This shaft takes torque from three planet gears and drives a vehicle's wheel: 48 N m rated, 96 N m peak, with 1,530 N radial at mid-key and 630 N axial. Distances are from the mounting face, + toward the wheel.
- Planets: tip diameter 15.6 mm, 16 mm wide, middles at -41.6, with a 0.5 mm washer at each end. Their 6 mm pins stand 14.4 mm off the axis, 120° apart.
- A sun, 15.6 mm across, enters from the rear to -33.5; behind -50.5 its carrier's nose is 17.9 mm. A washer limits the rear end to -53.
- The ring's teeth leave 42.1 mm in diameter.
- Two bearings, bore 20 mm, fill -28 to -2 with their shim. A nut follows, with a 19 mm pilot 3 mm deep, then M18 x 1, to 7.5.
- Wheel end: 16 mm, to 37, with a 5 x 5 x 25 key, its middle at 22.5, and an M5 centre thread.

Greased inside; 2,000 a year.

A separate carrier would need a joint for 96 N m, so shaft and carrier are turned as one piece from tempered 42CrMo4.

The carrier is 40 mm across, 1 mm clear of the ring's teeth all round. Three windows, 20 mm wide and 17.2 mm long, take the planets with 0.2 mm of end play. An 18.5 mm bore lets the sun in. Each pin carries 48 / (3 x 0.0144) = 1,111 N, so it is held at both ends, in a rear plate of 2.6 mm and a front one of 4.5 mm. The holes are placed within 0.02 mm so that the planets share the load.

Ahead of the carrier a 25 mm shoulder stops the first bearing. The thread's relief, 16.6 mm across, sees 1,530 x 22 / 449 = 75 MPa in bending and 53 MPa in torsion at rated torque. Its corners have R0.6 to soften the notch.

The part in OpenSCAD (millimetres):

```openscad
/*
Output shaft, along z, which points to the wheel.

z = 0 is the carrier's rear face, at -52.8 from the mounting face. Stations named X_ count from a plane 110 behind the mounting face.
*/

$fn = 96;
eps = 0.01;

ADAPTER_L = 25;
INPUT_L = 23;
RING_L = 27;
OUTPUT_L = 35;
X_INPUT = ADAPTER_L;
X_RING = X_INPUT + INPUT_L;
X_OUTPUT = X_RING + RING_L;
X_FACE = X_OUTPUT + OUTPUT_L;  // the face that bolts to the vehicle
LEAD = 0.5;  // lead-in chamfer
EDGE = 0.3;  // broken edge
SNUG = 0.02;
K6 = 0.01;
PIN_TIGHT = 0.03;  // dowel pins sit in holes from undersize reamers
PITCH = 0.8;  // M5
OUTPUT_JOURNAL = 20;  // bearing 7004 B: bore
OUTPUT_W = 12;  // and width

MODULE = 0.6;
SUN_TEETH = 24;
PLANET_TEETH = 24;
PLANETS = 3;
ORBIT = MODULE * (SUN_TEETH + PLANET_TEETH) / 2;
SECOND_W = 16;  // the second stage's flanks bear 1250 MPa at 48 N m, with a load factor of 1.8
PIN_D = 6;
WASHER_T = 0.5;
PLANET_PLAY = 0.1;
CAGE_D = 40;
CAGE_BORE = 18.5;
CAGE_PLATE = 2.6;
WINDOW_W = 20;
WINDOW_R = 3;
WINDOW_FLOOR = 4;
SECOND_WINDOW = SECOND_W + 2 * (WASHER_T + PLANET_PLAY);
X_HUB_FACE = 40.7;
CARRIER_L = 15.1;
CARRIER_PLAY = 0.2;  // the washers are picked from graded ones to leave this play on each side
X_CARRIER = X_HUB_FACE + WASHER_T + CARRIER_PLAY;
X_CAGE = X_CARRIER + CARRIER_L + WASHER_T + CARRIER_PLAY;  // rear face of the output carrier
OUTPUT_PILOT_L = 7;
OUTPUT_SEAT = 7;
OUTPUT_WEB = 2;
OUTPUT_WEB_AT = OUTPUT_SEAT + OUTPUT_W;
X_OUTER_BEARING = X_OUTPUT + OUTPUT_WEB_AT + OUTPUT_WEB;
X_NUT = X_OUTER_BEARING + OUTPUT_W;
NUT_THREAD = 18;
NUT_PILOT = 19;
NUT_PILOT_L = 3;
RELIEF_D = 16.6;
RELIEF_L = 1.5;
OUTPUT_SHOULDER_D = 25;
SHAFT_D = 16;
SHAFT_REACH = 37;
OUTPUT_KEY = [5, 25, 3];  // DIN 6885 A width, length, depth
OUTPUT_KEYWAY = [OUTPUT_KEY[0] - SNUG, OUTPUT_KEY[1], OUTPUT_KEY[2]];  // P9
KEY_INSET = 2;
END_THREAD = 12.5;  // DIN 332 centre thread M5
END_DRILL = 15.5;
SHAFT_L = X_FACE + SHAFT_REACH - X_CAGE;
SHAFT_SHOULDER = X_OUTPUT + OUTPUT_SEAT - X_CAGE;
JOURNAL_END = X_NUT - 0.5 - X_CAGE;
THREAD_END = X_FACE + OUTPUT_PILOT_L + 1 - X_CAGE;
PILOT_END = JOURNAL_END + NUT_PILOT_L;
THREAD_CHAMFER = 0.6;
THREAD_RELIEF_R = 0.6;  // its corners have the radius of DIN 76
KEY_AT = SHAFT_L - KEY_INSET - OUTPUT_KEY[1] / 2;

function tap_drill(d) = d - PITCH;

module rounded_rectangle(size, r) {
    translate([r, r])
        offset(r = r)
            square([size[0] - 2 * r, size[1] - 2 * r]);
}

// Half section of the shaft, radius along x and station along y.
module shaft_section() {
    room = CAGE_PLATE + SECOND_WINDOW;
    cage = CAGE_D / 2;
    bore = CAGE_BORE / 2;
    journal = (OUTPUT_JOURNAL + K6) / 2;
    pilot = (NUT_PILOT - SNUG) / 2;
    thread = NUT_THREAD / 2;
    end = SHAFT_D / 2;

    difference() {
        polygon([
            [bore + LEAD, 0],
            [cage - LEAD, 0], [cage, LEAD],
            [cage, SHAFT_SHOULDER - 0.5 - LEAD], [cage - LEAD, SHAFT_SHOULDER - 0.5],
            [OUTPUT_SHOULDER_D / 2, SHAFT_SHOULDER - 0.5],
            [OUTPUT_SHOULDER_D / 2, SHAFT_SHOULDER],
            [journal, SHAFT_SHOULDER],
            [journal, JOURNAL_END - EDGE], [journal - EDGE, JOURNAL_END],
            [pilot, JOURNAL_END],
            [pilot, PILOT_END - EDGE], [pilot - EDGE, PILOT_END],
            [thread, PILOT_END],
            [thread, THREAD_END - THREAD_CHAMFER], [thread - THREAD_CHAMFER, THREAD_END],
            [end, THREAD_END],
            [end, SHAFT_L - LEAD], [end - LEAD, SHAFT_L],
            [0, SHAFT_L],
            [0, room],
            [bore, room],
            [bore, LEAD]
        ]);
        translate([RELIEF_D / 2, PILOT_END])
            rounded_rectangle([NUT_PILOT - RELIEF_D, RELIEF_L], THREAD_RELIEF_R);
    }
}

// A tapped hole that goes down from z = 0, with the drill's point below it.
module blind_hole(d, depth, drilled) {
    core = tap_drill(d);
    rotate_extrude()
        polygon([
            [0, -drilled],
            [core / 2, -drilled + core / 2 * tan(20)],
            [core / 2, -depth],
            [d / 2, -depth],
            [d / 2, eps],
            [0, eps]
        ]);
}

// A keyway with round ends on top of a shaft.
module keyway(key, shaft_d, z) {
    width = key[0];
    length = key[1];
    depth = key[2];
    hull()
        for (side = [-1, 1])
            translate([0, shaft_d / 2 - depth, z + side * (length - width) / 2])
                rotate([-90, 0, 0])
                    cylinder(d = width, h = depth + 1);
}

// A window and a pin hole of a carrier, on +y.
module planet_room(window, pin_depth) {
    translate([-WINDOW_W / 2, WINDOW_FLOOR + CAGE_D / 2, CAGE_PLATE])
        rotate([90, 0, 0])
            linear_extrude(height = CAGE_D / 2)
                rounded_rectangle([WINDOW_W, window], WINDOW_R);
    translate([0, ORBIT, -eps])
        cylinder(d = PIN_D - PIN_TIGHT, h = pin_depth + 2 * eps);
}

difference() {
    rotate_extrude()
        shaft_section();
    for (k = [0 : PLANETS - 1])
        rotate([0, 0, k * 360 / PLANETS])
            planet_room(SECOND_WINDOW, SHAFT_SHOULDER);
    keyway(OUTPUT_KEYWAY, SHAFT_D, KEY_AT);
    translate([0, 0, SHAFT_L])
        blind_hole(5, END_THREAD, END_DRILL);
}
```
